Front for the upper drawer of a bombe chest, 300 a year, painted. Datum: centre line, neck face, floor.

- Posts beside it: inner edges x = 444 at the neck, 479 around z = 510. Their face, which it must continue, is y = 0 above z = 687 and -34 around z = 500.
- Rail above: underside z = 735. Rail below: z = 504–524, front edge y = -18, to be hidden. The lower front ends at z = 501.
- Drawer sides: 15 thick, inner faces x = ±405, z = 529–732, front ends at y = 8. Each has an inner dado 6.2 wide and 5 deep, 10 mm from its end. Bottom: 6 mm, centred at z = 542.
- Lock on the back at y = 24: key axis z = 707, 3 x 20 screws at x = ±24. Escutcheon: 14 mm, let in 4 mm.

A 267 N child may hang on it. Moisture swings 5 points. Weight here promotes tipping.

I make it of pine, glued up from quarter-sawn strips with level grain, so it moves little and in step with the sides. Joints are routed in the flat back, then the face is swept with one profile along its length.

It runs from z = 504 to z = 732, with 3 mm above and below and 2 mm at the posts. A rebate leaves a 14 mm lip in front of the lower rail.

At the swell the blank is 58 mm thick. A hollow 780 x 75 mm takes out about 0.8 kg and leaves about 10 mm of wood in front of it at the thinnest place.

Each side drops from above into a slot, where a tongue 5.9 mm thick fills its dado. A pull then bears on wood. The child's weight goes into the glue, at about 0.04 MPa on the sides' outer faces. Lock pilots stop 5 mm short of the painted face.

The model, in FreeCAD:

```python
"""Upper drawer front. A drawer front: curved face, hollowed back, and a lock joint for each side."""

import math

import FreeCAD as App
import Part
from FreeCAD import Vector

CASE_TOP = 760
BULGE = 550
SWELL = 34  # of the front beyond the neck
TOE = -50
EASE_R = 2  # eased edges
GLIDE_H = 3
INNER = [(444, CASE_TOP, 0), (444, 664, 75), (479, 560, 200), (479, 461, 260), (445, 335, 150), (421, 180, 520), (473, GLIDE_H, 0)]
FACE = [(0, CASE_TOP, 0), (0, 674, 75), (-SWELL, 580, 300), (-SWELL, 430, 380), (30, 195, 520), (TOE, GLIDE_H, 0)]  # depths
FIT = 0.2
PLY = 6
SMALL = (3, 20)  # countersunk wood screws
PILOT = 2.1
PILOT_OVER = 0.5
GAP, HEAD_GAP = 2, 3  # beside and behind the drawer fronts; over them, where the wood swells
FRONT_BACK, REBATE_Y = 24, -20  # flat back of the drawer front, and its rebate
RAIL_T, TOP_RAIL_T = 20, 25
RAIL_Z = {"top": CASE_TOP - TOP_RAIL_T, "middle": 504}
DRAWER_LIFT = 5  # a drawer hangs on its slides, clear of the rail below
DRAWER_TOP = RAIL_Z["top"] - HEAD_GAP
DRAWER_Z = RAIL_Z["middle"] + RAIL_T + DRAWER_LIFT
INSIDE_W = 810
WALL = 15
HEAD, TONGUE, DADO_DEPTH = 10, 6, 5  # corner joints: the head is the end of a side beyond its dado
BOTTOM_Z = 13
BOTTOM_GROOVE = 6
BOX_SIDE_END = FRONT_BACK - TONGUE - HEAD
BACKSET = 25  # standard backset of a drawer lock
KEY_Z = DRAWER_TOP - BACKSET
ESCUTCHEON_D = 14
ESCUTCHEON_W = 10
ESCUTCHEON_IN = 4
KEYHOLE_W = 7
PLATE_T = 1.5
BIT = 7.5
LOCK_SCREWS = [(x, z) for x in (-24, 24) for z in (14, -12)]
HOLLOW_W, HOLLOW_R = 780, 12
HOLLOW_Y = -5
HOLLOW_Z = (555, 630)

FORWARD = Vector(0, -1, 0)


def outline(corners):
    """The face within the closed line through corners, rounded at each that has a radius."""
    first = start = corners[0][0]
    edges = []
    for (before, _), (at, radius), (after, _) in zip(corners, corners[1:], corners[2:] + corners[:1]):
        back = (before - at).normalize()
        onward = (after - at).normalize()
        half = back.getAngle(onward) / 2
        reach = radius / math.tan(half)
        end = at + back * reach
        edges.append(Part.LineSegment(start, end).toShape())
        start = at + onward * reach
        if radius:
            middle = at + (back + onward).normalize() * (radius / math.sin(half) - radius)
            edges.append(Part.Arc(end, middle, start).toShape())
    edges.append(Part.LineSegment(start, first).toShape())
    return Part.Face(Part.Wire(edges))


def slot(y, low, high, width, depth):
    """An upright slot between two centres, cut forward from the plane at y."""
    r = width / 2
    lines = [
        Part.LineSegment(Vector(r, y, low), Vector(r, y, high)),
        Part.Arc(Vector(r, y, high), Vector(0, y, high + r), Vector(-r, y, high)),
        Part.LineSegment(Vector(-r, y, high), Vector(-r, y, low)),
        Part.Arc(Vector(-r, y, low), Vector(0, y, low - r), Vector(r, y, low)),
    ]
    return Part.Face(Part.Wire([line.toShape() for line in lines])).extrude(FORWARD * depth)


def side_slots(inner, far):
    """The two slots for the drawer's sides, from x = inner to the sides' outer faces."""
    near = inner - FIT / 2
    outer = INSIDE_W / 2 + WALL + FIT / 2
    low = RAIL_Z["middle"]
    return [
        Part.makeBox(outer - near, far - BOX_SIDE_END, CASE_TOP - low, Vector(x, BOX_SIDE_END, low))
        for x in (-outer, near)
    ]


# the blank, between the posts and the rails
right = [(Vector(x - GAP, FRONT_BACK, z), r) for x, z, r in INNER]
left = [(Vector(-p.x, p.y, p.z), r) for p, r in reversed(right)]
front = outline(right + left).extrude(FORWARD * (FRONT_BACK + SWELL + 1))
front = front.common(
    Part.makeBox(
        2 * BULGE, 2 * BULGE, DRAWER_TOP - RAIL_Z["middle"], Vector(-BULGE, -BULGE, RAIL_Z["middle"])
    )
)

# the curved face, eased all round
profile = FACE + [(-2 * SWELL, GLIDE_H, 0), (-2 * SWELL, CASE_TOP, 0)]
waste = outline([(Vector(-BULGE, y, z), r) for y, z, r in profile]).extrude(Vector(2 * BULGE, 0, 0))
front = front.cut(waste).removeSplitter()
eased = []
for edge in front.Edges:
    box = edge.BoundBox
    at_end = box.ZMax > DRAWER_TOP - 0.1 or box.ZMin < RAIL_Z["middle"] + 0.1
    # leave the back, and the lines across the face where its curves meet
    if box.YMax < FRONT_BACK / 2 and (at_end or box.XLength < BULGE):
        eased.append(edge)
front = front.makeFillet(EASE_R, eased)

# lock joints for the sides
for joint in (
    side_slots(INSIDE_W / 2 + DADO_DEPTH, FRONT_BACK),
    side_slots(INSIDE_W / 2, BOX_SIDE_END + HEAD + FIT / 2),
):
    for side in joint:
        front = front.cut(side)

# groove for the bottom, from joint to joint
groove_w = INSIDE_W + 4 * DADO_DEPTH
groove_h = PLY + FIT
front = front.cut(
    Part.makeBox(
        groove_w,
        BOTTOM_GROOVE,
        groove_h,
        Vector(-groove_w / 2, FRONT_BACK - BOTTOM_GROOVE, DRAWER_Z + BOTTOM_Z - groove_h / 2),
    )
)

# hollowed back
low, high = HOLLOW_Z
hollow = Part.makeBox(HOLLOW_W, FRONT_BACK - HOLLOW_Y, high - low, Vector(-HOLLOW_W / 2, HOLLOW_Y, low))
hollow = hollow.makeFillet(HOLLOW_R, [e for e in hollow.Edges if e.BoundBox.YLength > 1])
front = front.cut(hollow)

# keyhole and escutcheon
front = front.cut(slot(FRONT_BACK, KEY_Z - BIT, KEY_Z, KEYHOLE_W, FRONT_BACK + SWELL))
front = front.cut(slot(ESCUTCHEON_IN, KEY_Z - BIT, KEY_Z, ESCUTCHEON_W + FIT, ESCUTCHEON_IN + SWELL))
front = front.cut(
    Part.makeCylinder(
        (ESCUTCHEON_D + FIT) / 2, ESCUTCHEON_IN + SWELL, Vector(0, ESCUTCHEON_IN, KEY_Z), FORWARD
    )
)

# the rebate hides the middle rail
front = front.cut(
    Part.makeBox(
        2 * BULGE,
        FRONT_BACK - REBATE_Y,
        2 * (DRAWER_Z - RAIL_Z["middle"]),
        Vector(-BULGE, REBATE_Y, 2 * RAIL_Z["middle"] - DRAWER_Z),
    )
)

# pilot holes for the lock
for x, up in LOCK_SCREWS:
    front = front.cut(
        Part.makeCylinder(
            PILOT / 2, SMALL[1] - PLATE_T + PILOT_OVER, Vector(x, FRONT_BACK, KEY_Z + up), FORWARD
        )
    )

result = front.removeSplitter()
Part.show(result)
```
